Behind the entrance slit of a spectrophotometer, a wheel puts one of five glass filters, or none, into the light. Distances are from the mounting face of its motor and the shaft's axis.

- Shaft: 5 mm, ending at 10 mm, with two flats 3 mm apart from 4 to 10 mm.
- Filters: 12 mm across, 2 mm thick. The six places are 60 degrees apart.
- Light crosses 20 mm above the axis. It comes from a slit 3 mm high, at 21 mm, and spreads to a 32 mm mirror 197.5 mm beyond the slit.
- The motor's bracket reaches 3 mm. From it a fixed pin, 3 mm across, projects to 8.5 mm, 26 mm below the axis. The wheel must stop against it at both ends of its turn, with all six places usable.
- Motor torque: 0.034 N m.
- Room: screw heads beside the slit reach to 18 mm; the bench is 35 mm below the axis.
- Stray light matters.
- 1,200 a year.

A disc on a hub is lathe work, so the wheel is turned from 60 mm bar in 6061 aluminium, then drilled and black anodised.

The hub is 14 mm across and 6 mm long, the length of the shaft's flats, and an M3 set screw bears on one of them. It also holds the disc clear of the fixed pin.

The disc is 4 mm thick: 2 mm of recess for a filter and 2 mm of floor. Recesses of 12.3 mm over 10 mm holes leave a ledge about 1 mm wide to bond on. At the disc's far side, 11 mm from the slit, the light is 3 + 29 x 11 / 197.5 = 4.6 mm high. The hole has 2.7 mm to spare each way, so the motor may be several degrees out.

A second stop pin is pressed into a 2.98 mm hole at 26 mm radius, midway between two places. The six places need 300 degrees, and each stop comes about 23 degrees beyond the last one.

CAD program (build123d, mm):

```python
"""Filter wheel. z runs from the hub's end, 4 mm from the motor's mounting face, toward the slit."""

from build123d import *

WHEEL_D = 60
WHEEL_R = 20
WHEEL_STOP_R = 26
WHEEL_HUB = 6
WHEEL_L = 10
FILTER_D = 12
FILTER_T = 2
X, Y, Z = Vector(1, 0, 0), Vector(0, 1, 0), Vector(0, 0, 1)
CUT = Mode.SUBTRACT
UP, DOWN = (Align.CENTER, Align.CENTER, Align.MIN), (Align.CENTER, Align.CENTER, Align.MAX)
FLIP = Rot(180, 0, 0)


def facing(way, x=0, y=0, z=0):
    """A place whose z points the given level way, and whose y points up."""
    return Plane((x, y, z), Z.cross(way), way).location


def spots(points, z=0, on=(Location(),), flip=False):
    """Places at points, at height z, in each of the frames."""
    return [frame * Pos(*tuple(p)[:2], z) * (FLIP if flip else Pos()) for frame in on for p in points]


def disc(d, z0, z1, points=((0, 0),), mode=Mode.ADD):
    with Locations(*spots(points, z0)):
        Cylinder(d / 2, z1 - z0, align=UP, mode=mode)


def drill(d, depth, *places):
    with Locations(*places):
        Cylinder(d / 2, depth, align=DOWN, mode=CUT)


def turned(*profile):
    """A solid of revolution about z from (radius, z) corners."""
    with BuildPart() as part:
        with BuildSketch(Plane.XZ):
            Polygon(*profile, align=None)
        revolve(axis=Axis.Z)
    return part.part


APERTURES = [p.position for p in PolarLocations(WHEEL_R, 6, -90)]
WHEEL_PIN = (X * WHEEL_STOP_R).rotate(Axis.Z, 60)

with BuildPart() as wheel:
    add(turned((2.5, 0), (7, 0), (7, WHEEL_HUB), (WHEEL_D / 2, WHEEL_HUB), (WHEEL_D / 2, WHEEL_L), (2.5, WHEEL_L)))
    disc(10, WHEEL_HUB, WHEEL_L, APERTURES, CUT)
    drill(FILTER_D + 0.3, FILTER_T, *spots(APERTURES[1:], WHEEL_L))
    disc(2.98, WHEEL_HUB, WHEEL_L, [WHEEL_PIN], CUT)
    drill(3, 7, facing(Y, 0, 7, WHEEL_HUB / 2))

result = wheel.part
```
